A knob or motor turns this screw to raise and lower a nut. Heights are from the top of the thrust bearing that carries it.

- Bearing: 8 mm bore, 5 mm high, in a 16.1 mm pocket whose rim is at +2 mm. Nothing but the shaft may stand above the rim.
- Coupling: D-shaft 6.35 mm, 5.8 mm over a flat at least 9 mm long, ending at +15 mm.
- A standard 8 × 0.8 mm circlip sits with its upper face at -9.4 mm and stops the screw from lifting.
- Nut: M6 × 0.75, 13 mm long. Its top travels from -38 to -15.5 mm.
- A 9 mm blind hole below the nut ends at -58.5 mm at its highest.
- 450 N either way and 0.2 N m when stalled.
- Greased, -55 to 125 °C, no plating that could flake.

303 stainless machines freely and needs only passivating, so nothing can flake into the thread. The screw is turned from bar, threaded, and has its flat milled.

A 15 mm collar, 2 mm thick, rests on the bearing and ends level with the pocket's rim. Above it stands the 6.35 mm shaft with a flat 0.55 mm deep and 9.5 mm long. Below, a 7.98 mm journal runs 12 mm through the bearing and carries the circlip's groove, 7.6 mm in diameter and 0.9 mm wide.

The thread starts at -14 mm, just above the nut's highest position, and ends at -55 mm. At its lowest the nut ends at -51 mm, so it is always fully engaged, and the tip stays 3.5 mm off the bottom of the blind hole. A 0.5 mm chamfer starts the nut.

The thread's core is 5.08 mm. The stall load gives 450 / 20.3 = 22 MPa there, far below yield.

The part in FreeCAD (millimetres):

```python
"""Lead screw."""

import FreeCAD as App
import Part
from FreeCAD import Vector

HOUSING_TOP = 176
SHAFT_TOP = 189
EDGE = 0.3  # chamfer on turned edges
HOUSING_WALL = 3.6
POCKET_H = 7
BEARING_BORE = 8
BEARING_H = 5
BEARING_Z = HOUSING_TOP - POCKET_H
SHIM_T = 0.5
END_PLAY = 0.3
CLIP_T = 0.8
CLIP_GROOVE = (7.6, 0.9)
SHIM_Z = BEARING_Z - HOUSING_WALL - END_PLAY - SHIM_T
CLIP_Z = SHIM_Z - CLIP_T
SCREW_Z = BEARING_Z + BEARING_H
SHAFT_D, SHAFT_L = 6.35, SHAFT_TOP - SCREW_Z  # 1/4 in D shaft for a knob or coupling
FLAT_DEPTH = 0.55
FLAT_L = 9.5
COLLAR_D, COLLAR_T = 15, HOUSING_TOP - SCREW_Z
JOURNAL_D, JOURNAL_L = BEARING_BORE - 0.02, 12
SCREW_D = 6
PITCH = 0.75
SCREW_L = 55


def rims(part, *places):
    """The round edges at these (diameter, height) places."""
    return [e for e in part.Edges if isinstance(e.Curve, Part.Circle) for d, z in places
            if abs(2 * e.Curve.Radius - d) < 1e-3 and abs(e.Curve.Center.z - z) < 1e-3]


def ring(outside, bore, height, z=0):
    base = Vector(0, 0, z)
    return Part.makeCylinder(outside / 2, height, base).cut(Part.makeCylinder(bore / 2, height, base))


def lead_in(pitch):
    """The chamfer that starts a thread."""
    return round(0.7 * pitch, 1)


screw = Part.makeCylinder(COLLAR_D / 2, COLLAR_T).multiFuse([
    Part.makeCylinder(SHAFT_D / 2, SHAFT_L),
    Part.makeCylinder(JOURNAL_D / 2, JOURNAL_L, Vector(0, 0, -JOURNAL_L)),
    Part.makeCylinder(SCREW_D / 2, SCREW_L, Vector(0, 0, -SCREW_L)),
]).removeSplitter()
screw = screw.makeChamfer(EDGE, rims(screw, (SHAFT_D, SHAFT_L), (COLLAR_D, COLLAR_T), (JOURNAL_D, -JOURNAL_L)))
screw = screw.makeChamfer(lead_in(PITCH), rims(screw, (SCREW_D, -SCREW_L)))
screw = screw.cut(ring(JOURNAL_D, *CLIP_GROOVE, CLIP_Z - SCREW_Z))
flat = Part.makeBox(SHAFT_D, SHAFT_D, FLAT_L,
                    Vector(-SHAFT_D / 2, FLAT_DEPTH - 1.5 * SHAFT_D, SHAFT_L - FLAT_L))
screw = screw.cut(flat)

result = screw
Part.show(result)
```
